- The handle that a cook holds while turning a meat grinder's crank.
- It spins on a steel pin, 8 mm in diameter, with 70 mm free between the crank's eye and the pin's head.
- Measured from the eye: the eye's face is about 14 mm across; the head, at 70 mm, is 12 mm across.
- Steady push 60 N, at worst 200 N, at up to 80 turns a minute.
- Hands are wet or greasy; the crank is washed by hand and dried.
- No plastic.
- 50,000 wanted yearly.

With plastic ruled out, wood is the cheap material that feels warm and can be shaped to the palm. Beech is hard and close-grained and turns cleanly from dowel. Varnish slows the water.

The grip is 69 mm long, which leaves 1 mm of end play on the pin. Its bore is 8.5 mm, half a millimetre over the pin, so it still spins if the wood swells a little. At 200 N the pin presses on it with 200 / (8 × 69) = 0.4 MPa, very little for beech.

The outline follows the hand. A bead of nearly 22 mm beside the crank stops the fingers from sliding toward the arm. A waist follows, then a bulb of about 27 mm that fills the palm. The outer end narrows to 12 mm, level with the pin's head, so no steel edge stands proud.

Everything is round about the bore, so one turning set-up does it.

The part in FreeCAD (millimetres):

```python
"""Grip."""

import FreeCAD as App
import Part
from FreeCAD import Vector

GRIP_L = 69
GRIP_BEAD = [(0, 7), (4.5, 9.8), (6.5, 10.8), (8.5, 9.8), (12, 8.4)]  # from the crank eye: length, radius
GRIP_BULB = [(19, 8.3), (33, 11), (54, 12.7), (GRIP_L, 6)]
PIN_D = 8
GRIP_PLAY = 0.5

bore_r = (PIN_D + GRIP_PLAY) / 2


def tangent_arc(previous, start, end):
    """Arc from start to end, tangent to the end of the previous edge."""
    tangent = previous.tangentAt(previous.LastParameter)
    chord = end - start
    bisector = tangent + chord / chord.Length
    middle = start + bisector * (chord.Length / bisector.Length**2)
    return Part.Arc(start, middle, end).toShape()


bead = [Vector(x, r, 0) for x, r in GRIP_BEAD]
bulb = [Vector(x, r, 0) for x, r in GRIP_BULB]
bore_end = Vector(GRIP_L, bore_r, 0)
bore_start = Vector(0, bore_r, 0)

neck = Part.Arc(bead[4], bulb[0], bulb[1]).toShape()
belly = tangent_arc(neck, bulb[1], bulb[2])
tail = tangent_arc(belly, bulb[2], bulb[3])

profile = Part.Wire([
    Part.LineSegment(bead[0], bead[1]).toShape(),
    Part.Arc(bead[1], bead[2], bead[3]).toShape(),
    Part.LineSegment(bead[3], bead[4]).toShape(),
    neck,
    belly,
    tail,
    Part.LineSegment(bulb[3], bore_end).toShape(),
    Part.LineSegment(bore_end, bore_start).toShape(),
    Part.LineSegment(bore_start, bead[0]).toShape(),
])

result = Part.Face(profile).revolve(Vector(0, 0, 0), Vector(1, 0, 0), 360)
Part.show(result)
```
